Three small thrusters need a raised seat at the edge of a spacecraft's top deck. Take x along the edge, depth inward from the outer face of the side's blanket, which lies 30.5 outside the deck's edge, and height from the deck, in mm.
- Two thrusters point outward along x. Their seats are at x = ±116, depth 90, height 160; each pushes 5.3 N.
- A third stands upright at x = 24, depth 50, on a seat at height 186. Its nozzle leans 55° outward from a joint 30 above the seat, and is turned 25° toward +x, so its 22.7 N push inward and down, with 7.9 N toward -x.
- Each has an M16 thread with a nut behind a thin wall, a flange of 26, and a valve reaching 55 inside.
- M5 inserts in the deck: x = ±133, at depths 50 and 118.
- Hoses come up through a hole of 50 in the deck, at x = 60, depth 90. Hands and spanners must get in from behind; a cloth curtain closes that side later.
- The free area is 294 wide and 140 deep.
- Two a year.

Thin walls at right angles with round holes call for a folded sheet. For two pods a year, 2 mm 5052-H32 is cut by laser and bent on the brake, with an inside radius of 3 mm. A milled box would turn mostly into chips.

The front wall is the root: both sides and the roof fold back from it, 136 mm deep, and the back stays open for work on hoses and nuts. Feet fold outward from the sides and are bent first, while the blank is still flat enough for the brake. They begin 34 mm behind the front, which keeps them clear of the side bends. Their screws stand 17 mm outside the walls, so a key reaches them from above.

The roof hangs on the front bend alone. The upright thruster bends it with at most 22.7 × (50 × cos 55° + 30 × sin 55°) = 1,210 N mm; over a width of 218 mm that is 8 MPa.

Thruster holes are 16.5 mm for the M16 threads. The pod is tumbled to break its edges, then painted white.

CAD program (build123d, mm):

```python
"""Thruster pod. The front wall lies at y = 0; sides and roof are bent back from it, and the sides have feet."""

from build123d import *

POD_W, POD_H, POD_DEPTH, POD_FOOT, POD_FOOT_FROM, POD_T, POD_BEND = 232, 186, 136, 28, 34, 2, 3
POD_JET_D, POD_JET_AT, POD_JET_IN, POD_TOP_JET = 16.5, 160, 90, (24, 50)
POD_SCREWS = [(side * (POD_W / 2 + 17), depth) for side in (-1, 1) for depth in (50, 118)]
CLEAR = {2: 2.4, 3: 3.4, 4: 4.5, 5: 5.5, 6: 6.6, 8: 9, 12: 13, 24: 25}
HANGING = (Align.CENTER, Align.CENTER, Align.MAX)


def above(points, z=0):
    return [Pos(x, y, z) for x, y in points]


def drill(spots, d, depth):
    with Locations(*spots):
        Cylinder(d / 2, depth, align=HANGING, mode=Mode.SUBTRACT)


def pierce(holes, z0, z1):
    """Holes (x, y, diameter) from z0 to z1."""
    for d in sorted({hole[2] for hole in holes}):
        drill(above([hole[:2] for hole in holes if hole[2] == d], z1), d, z1 - z0)


def sized(points, d):
    return [(x, y, d) for x, y in points]


def bent_strip(points, thickness, radius, z0, z1):
    """A strip whose left side follows the points, with bends of that radius on that side."""
    line = Wire(FilletPolyline(*points, radius=radius).edges())
    with BuildPart() as strip:
        with BuildSketch(Plane.XY.offset(z0)):
            add(Face(line.offset_2d(thickness, side=Side.RIGHT, closed=True)))
        extrude(amount=z1 - z0, dir=(0, 0, 1))
    return strip.part


half, bend, edge = POD_W / 2, POD_BEND + POD_T, POD_H - POD_BEND - POD_T
walls = bent_strip([(POD_T - half, POD_DEPTH), (POD_T - half, POD_T), (half - POD_T, POD_T), (half - POD_T, POD_DEPTH)], POD_T, POD_BEND, bend + 4, edge - 2)
roof = bent_strip([(POD_T, edge - 4), (POD_T, POD_H - POD_T), (POD_DEPTH, POD_H - POD_T)][::-1], POD_T, POD_BEND, bend + 2 - half, half - bend - 2)
foot = bent_strip([(half, bend + 6), (half, POD_T), (half + POD_FOOT, POD_T)], POD_T, POD_BEND, -POD_DEPTH, -POD_FOOT_FROM)
with BuildPart() as pod:
    add([walls, Plane.YZ * roof, Plane.XZ * foot, mirror(Plane.XZ * foot, Plane.YZ, mode=Mode.PRIVATE)])
    drill([Pos(way * half, POD_JET_IN, POD_JET_AT) * Rot(0, way * 90, 0) for way in (-1, 1)] + [Pos(*POD_TOP_JET, POD_H)], POD_JET_D, POD_T)
    pierce(sized(POD_SCREWS, CLEAR[5]), 0, POD_T)

result = pod.part
```
